This closure shuts a pool cleaner's dirt basket while water still passes upward through it. Datum: the basket's rim plane, z 0; x 0 at the wire handle's pivots, y 0 midway; mm.

- Rim: x -41.7 to 41.8, y ±143.5, walls 2 thick.
- Catches: an opening 12 × 3.4 in each end wall at x 23, upper edge at z -7.5.
- Wire handle: 4 mm, pivots at z -6.5. Its ends lie loose in 5.2 mm eyes in the end walls and reach in to y ±138. Folded, its bar should lie at x -35.6, z 11.7, with room for a finger beneath.
- The robot's lid has ribs at y ±70, whose lower edges lie at z 8.5.
- Stop grains over 0.2 mm.
- A clogged mesh sees 0.02 bar from below.
- Opened with wet hands, without tools, many hundred times.
- 40,000 a year.

The suction sets the layout. 0.02 bar over 83.5 × 287 mm lifts with 48 N, too much for clips that a thumb should open. So a rib along the middle rises to z 8, half a millimetre under the lid's ribs, and the shut lid takes that force.

But the lid holds only the middle, and plain crossbars between the windows, 5 × 2.2 mm, would be too weak to hold the long sides. Each 44 mm of a side takes 3.7 N, which would lift its edge by about 4 mm and let dirt out. So the five crossbars have ribs like the middle one, 2 mm thick, up to z 8 and out to x ±38; the edges then bend up by only about 0.2 mm more than the middle rib, which itself bows up by about 1 mm between the lid's ribs.

The barbs then hold the closure while the basket is carried, and its ends against about 3 N of suction each. They catch by about 0.6 mm, and their upper flanks slope, so lifting the tab at each end slides them out. PP bends this often without cracking.

The frame is 2.2 mm thick with twelve windows, 27 × 39 mm, moulded over one sheet of fine polyester cloth. A skirt centres it inside the rim. It is only 3 mm deep, because the wire handle's ends, pulled up in their eyes, reach z -3.9 and would push on a 4 mm one.

The skirt alone would let grains over 0.2 mm past, because it leaves 0.3 mm at the rim once suction lifts the frame. So below its top millimetre the skirt stands 1 mm further in, as do the barbs' stems, and a separate TPE band, 0.6 mm thick and 1.6 mm high, is stretched round them behind a 0.3 mm bead on the skirt. A thin lip along the band's lower edge reaches out 1.8 mm from the skirt, with square corners like the rim's, and bears on the rim's walls. The edges lift by 1.7 mm at most, 0.5 mm of it before the lid's ribs stop the frame, and the lip is then still below the rim. The gaps that free the stems from the skirt start 1.5 mm down, behind the band, so nothing passes over it. The skirt's top millimetre stays 0.3 mm from the rim's walls to centre the closure; otherwise a barb could slip off its catch.

Two ways out lie in other pieces. Each catch opening leaves 1 mm on either side of the barb, so the basket's designer is asked for a patch of the same cloth, 18 × 8 mm, sealed over its outside, which the barb does not reach. The wire handle's eyes leave up to 1.2 mm beside the wire, so the handle's designer is asked for a rubber sleeve on each wire end, 0.6 mm thick, that fills its eye.

Two small rests carry the folded handle clear of the frame, for the finger, which goes in between the crossbars' ribs, 42 mm apart. Slots at the roots of the tabs let the mould form the barbs from above, without slides. The outer face of each barb's stem leans outward by 0.1 mm on its way down; upright or leaning inward, it would catch the mould's core. The skirt's bead is stripped from the mould after the core inside the skirt has drawn: the skirt is 1 mm thick there and can give, and the bead ends 11 mm short of the stiff corners, where the band's own stretch holds it.

The model, in FreeCAD, builds the closure without its cloth and its band:

```python
"""Basket closure."""

import math
import FreeCAD as App
import Part
from FreeCAD import Vector

BOTH = (1, -1)
DRAFT = 1.0
BASKET_WALL = 2
BASKET_Z, BASKET_TOP = 30, 186
BASKET_X0, BASKET_Y = 58, 143.5
BASKET_LINE = [(93.5, BASKET_Z), (94.3, 77), (118.5, 106.5), (137.5, 114.5), (138.8, BASKET_TOP)]
CLOSURE_T, CLOSURE_TOP = 2.2, 194
CLASP_X, CLASP_W, CLASP_Z = 120, 10, BASKET_TOP - 7.5  # where the closure's barbs catch
BAIL_D = 4
BAIL_X = 97
BAIL_Z = 179.5
BAIL_LEG = 40
BAIL_LEAN = 27
PANES, PANE_PITCH, MESH_T = 6, 44, 0.3
TOP_MESH, TOP_MESH_X = (70, PANES * PANE_PITCH + 4), 97
Z = Vector(0, 0, 1)


def tan(degrees):
    return math.tan(math.radians(degrees))


def polar(r, degrees, about=(0, 0)):
    return (about[0] + r * math.cos(math.radians(degrees)), about[1] + r * math.sin(math.radians(degrees)))


def outline(at, width, depth, r=0.0):
    """A rectangle about a point, with its corners rounded if r is given."""
    signs = [(1, 1), (-1, 1), (-1, -1), (1, -1)]
    centres = [at + Vector(i * (width / 2 - r), j * (depth / 2 - r), 0) for i, j in signs]
    if not r:
        return Part.makePolygon(centres + centres[:1])
    arcs = [Part.makeCircle(r, c, Z, 90 * k, 90 * k + 90) for k, c in enumerate(centres)]
    edges = []
    for k, arc in enumerate(arcs):
        following = arcs[(k + 1) % 4]
        edges += [arc, Part.makeLine(arc.Vertexes[-1].Point, following.Vertexes[0].Point)]
    return Part.Wire(edges)


def pad(at, width, depth, length, draft=0.0, r=0.0, way=Z):
    """A rib, block or pocket, which narrows from its foot by the draft."""
    at = Vector(*at)
    foot = outline(at, width, depth, r)
    if not draft:
        return Part.Face(foot).extrude(way * length)
    inset = length * tan(draft)
    end = outline(at + way * length, width - 2 * inset, depth - 2 * inset, r - inset if r else 0.0)
    return Part.makeLoft([foot, end], True, True)


PANE_YS = [(k - (PANES - 1) / 2) * PANE_PITCH for k in range(PANES)]


def make_top_mesh():
    return pad((0, 0, 0), *TOP_MESH, MESH_T, r=3)


CLASP_AT = CLASP_X - TOP_MESH_X  # the closure is built about the middle of its mesh

x0, x1 = BASKET_X0 - (BASKET_TOP - BASKET_Z) * tan(DRAFT), BASKET_LINE[-1][0]
middle, width, y, catch = ((x0 + x1) / 2 - TOP_MESH_X, 0, 0), x1 - x0, BASKET_Y - BASKET_WALL - 0.3, CLASP_Z - BASKET_TOP
closure = pad(middle, width, 2 * BASKET_Y, CLOSURE_T, r=2)

# skirt: its top millimetre centres the closure, and below that a TPE band with a lip lies behind the bead
across, along, foot = width - 2 * BASKET_WALL - 0.5, 2 * y, (middle[0], 0, -3)
closure = closure.multiFuse([
    pad(middle, across, along, 1, 2, 2, -Z),
    pad(middle, across - 2, along - 2, 3, r=2, way=-Z),
])
closure = closure.multiFuse([
    pad(foot, across - 1.4, along - 24, 0.4, 45),
    pad(foot, across - 24, along - 1.4, 0.4, 45),
])  # bead, which ends short of the corners
closure = closure.cut(pad(middle, across - 4, along - 4, 4, -DRAFT, 1, -Z))

rib_h = CLOSURE_TOP - BASKET_TOP - CLOSURE_T
ribs = [pad((0, 0, CLOSURE_T), 2, 2 * y - 12, rib_h, DRAFT)]  # rib, which the lid holds down
ribs += [pad((0, (k - PANES / 2) * PANE_PITCH, CLOSURE_T), 76, 2, rib_h, DRAFT)
         for k in range(1, PANES)]  # ribs on the crossbars, which hold the long sides down
rest_x, rest_z = polar(BAIL_LEG, 180 - BAIL_LEAN, (BAIL_X - TOP_MESH_X, BAIL_Z - BASKET_TOP))  # two rests leave room for a finger under the bail
ribs += [pad((rest_x, s * 100, CLOSURE_T), 7, 2, rest_z - BAIL_D / 2 - CLOSURE_T, DRAFT) for s in BOTH]
closure = closure.multiFuse(ribs).removeSplitter()

panes = [pad((s * 17.5, pane, 0), 27, PANE_PITCH - 5, CLOSURE_T, r=3) for pane in PANE_YS for s in BOTH]
closure = closure.cut(panes + [make_top_mesh()])

for s in BOTH:  # a thumb under the tab lifts the clasp out over its sloping barb
    closure = closure.fuse(pad((CLASP_AT, s * (BASKET_Y + 2), 0), 24, 14, CLOSURE_T, r=4))
    # the gaps beside the stem start behind the band; the slot lets the mould's core in from above
    closure = closure.cut([
        pad((CLASP_AT, s * (y - 1.5), -1.5), CLASP_W + 3, 3, 5, way=-Z),
        pad((CLASP_AT, s * (y + 0.1), -2), CLASP_W + 1, 2.2, 5),
    ])
    hook = [(y - 2.1, 0), (y - 1, 0), (y - 0.9, catch + 1.4), (y + 0.8, catch - 1.05), (y + 0.8, catch - 1.5), (y - 0.3, catch - 3.7), (y - 1.9, catch - 3.7)]
    points = [Vector(CLASP_AT - CLASP_W / 2, s * u, v) for u, v in hook]
    closure = closure.fuse(Part.Face(Part.makePolygon(points + points[:1])).extrude(Vector(CLASP_W, 0, 0)))

result = closure.removeSplitter()
Part.show(result)
```
